- Roof of a quadcopter's body, and the seat of its battery: 1.3 kg, 140 x 70 mm, pressing with 38 N at 3 g.
- From the aircraft's centre, nose toward −y, it rests on eight M3 posts at (±15.5, ±32), (±18.5, −102) and (±15.5, 103). Screws come from above.
- A rubber pad, 46 x 152 mm and 2 mm thick, is glued on top, centred at (0, 3), and the battery lies on it. It shares the plate's openings along the centre line, and 6 mm holes in it take the middle screws' heads.
- Propeller discs of 254 mm turn at the same height, centred at (±163.5, ±137). Keep 15 mm clear of them.
- A camera pivots at (0, −83.5), 17.5 mm below the underside. Its lens is 14.8 mm across, reaches 21.3 mm forward and must tilt 40° up.
- The battery leads rise at the tail, on the centre line, to a plug 16 mm wide at y = 108.
- 3,000 a year, used outdoors.

The battery is a light load for a plate on eight posts. Over the longest span, 71 mm, 0.27 N/mm gives 0.27 x 71²/8 = 170 N mm. The weakest section runs through a slot and the middle screws' holes, where 18.7 mm of width is left: 18.7 x 1.9²/6 = 11.3 mm³, so the stress is at most 15 MPa. Aluminium 6061-T6 sheet of 1.9 mm is ample, laser-cut and anodised.

I keep the plate 46 mm wide and 224 mm long, which leaves 17.6 mm to the nearest disc at the nose. A 28 mm wide notch there, back to y = −92, lets the lens rise past the plate. At the tail a 16.4 mm notch passes the battery leads and leaves 0.2 mm on each side of the plug. Two 19.5 mm holes and four 4 mm slots along the centre line lighten it. The posts' screws pass through 3.2 mm holes.

The model, in CadQuery:

```python
"""Top plate."""

import cadquery as cq

CORNERS = [(-1, -1), (1, -1), (1, 1), (-1, 1)]  # front right, front left, rear left, rear right
M3_CLEAR = 3.2
TOP_T = 1.9
BODY_W = 46
NOSE_POST, MID_POST, TAIL_POST = (18.5, -102), (15.5, 32), (15.5, 103)
FORK_R = BODY_W / 2 - NOSE_POST[0]
NOSE_NOTCH_Y = -92
TAIL_NOTCH_W, TAIL_NOTCH_Y = 16.4, 92
TOP_TAIL_Y, TOP_EAR = 100.5, (11, 117.5)
PAD_Y = 3
PORT_D, PORT_PITCH = 19.5, 117
SLOT_W, SLOT_PITCH, SLOT_LENGTHS = 4, 18, (22.5, 26.5, 26.5, 22.5)


def pair(x, y):
    return [(-x, y), (x, y)]


def four(x, y):
    return [(a * x, b * y) for a, b in CORNERS]


def outline(corners):
    """A face through corners (x, y, radius), anticlockwise."""
    points = [c[:2] for c in corners]
    face = cq.Sketch().polygon(points + points[:1])
    for x, y, radius in corners:
        if radius:
            face = face.reset().vertices(cq.selectors.NearestToPointSelector((x, y, 0))).fillet(radius)
    return face.reset()


def both_sides(half):
    return half + [(-x, y, r) for x, y, r in reversed(half)]


MID_POSTS, END_POSTS = four(*MID_POST), pair(*NOSE_POST) + pair(*TAIL_POST)
NOSE = [(NOSE_POST[0] - FORK_R, NOSE_NOTCH_Y, 1.5), (NOSE_POST[0] - FORK_R, NOSE_POST[1] - FORK_R, FORK_R - 0.1),
        (BODY_W / 2, NOSE_POST[1] - FORK_R, FORK_R - 0.1)]

tail = [(BODY_W / 2, TOP_TAIL_Y, 4), (*TOP_EAR, 1.5), (TAIL_NOTCH_W / 2, TOP_EAR[1], 1.5), (TAIL_NOTCH_W / 2, TAIL_NOTCH_Y, 3)]
plate = (
    cq.Workplane("XY")
    .placeSketch(outline(both_sides(NOSE + tail)))
    .extrude(TOP_T)
    .pushPoints([(0, PAD_Y - PORT_PITCH / 2), (0, PAD_Y + PORT_PITCH / 2)])
    .circle(PORT_D / 2)
    .cutBlind(TOP_T)
    .pushPoints(MID_POSTS + END_POSTS)
    .circle(M3_CLEAR / 2)
    .cutBlind(TOP_T)
)
for k, length in enumerate(SLOT_LENGTHS):
    plate = (
        plate.pushPoints([(0, PAD_Y + (k - 1.5) * SLOT_PITCH)])
        .slot2D(length, SLOT_W)
        .cutBlind(TOP_T)
    )

result = plate
```
